When a drone's battery is seated, its connector stops just above the socket's flat cover. Its face tilts by half a degree, so the gap is 1.4 mm at the back edge, next to the battery, and 1.1 mm at the front edge. Spilt spray must not creep through that gap to the live contacts. Seen from above, with the socket's centre as origin, the connector's face spans x = ±22 mm and y = -19 to 13 mm. Two contacts of 12 × 4 mm rise through the cover at (9, -6) and (-9, 6) mm, and a data connector of 10 × 4.4 mm at (0, -14) mm. Screw heads 5.5 mm across stand at x = ±26 mm. The seal stays on the cover while batteries come and go, must not hinder the latch, and is needed 4,000 times a year.

Seating force is small and the gap is fixed, so soft closed-cell foam suits better than solid rubber. A 2 mm sheet squeezed to 1.4 mm at the back and 1.1 mm at the front gives up 30 to 45 % of its thickness. Its adhesive back keeps it on the cover.

The piece is 40 × 33 mm with 2 mm corners. That keeps its sides under the connector's face and leaves over 3 mm to the screw heads. Three windows match the contacts and the data connector exactly, so the foam closes round each of them. The narrowest strip, between the data window and the edge, is 2.8 mm wide, enough to cut and handle.

Everything is flat and goes straight through, so one stroke of a steel-rule die makes it.

The model, in FreeCAD:

```python
"""Plug gasket. The seated plug squeezes it round the blades"""

import FreeCAD as App
import Part
from FreeCAD import Vector

GASKET_T = 2
PLUG_SIZE = (44, 32, 24)
BUS_T = 4
BUS_GAP = 8
BUS_BLADE_X = 9
BUS_BLADE_W = 12
BUS_BLADES = [(s * BUS_BLADE_X, -s * (BUS_GAP + BUS_T) / 2) for s in (1, -1)]
CONTACT_SIZE, CONTACT_Y = (10, 4.4, 9), -14  # the pack's data contacts


def bus_windows():
    """(width, length, place) of what the plug reaches through the cover and its gasket."""
    return [(BUS_BLADE_W, BUS_T, blade) for blade in BUS_BLADES] + [(*CONTACT_SIZE[:2], (0, CONTACT_Y))]


half_width = PLUG_SIZE[0] / 2 - 2
gasket = Part.makeBox(2 * half_width, 14 + 19, GASKET_T, Vector(-half_width, -19, 0))
corners = [e for e in gasket.Edges if e.BoundBox.ZLength > GASKET_T / 2]
gasket = gasket.makeFillet(2, corners)

for width, length, (x, y) in bus_windows():
    window = Part.makeBox(width, length, GASKET_T + 2, Vector(x - width / 2, y - length / 2, -1))
    gasket = gasket.cut(window)

result = gasket
Part.show(result)
```
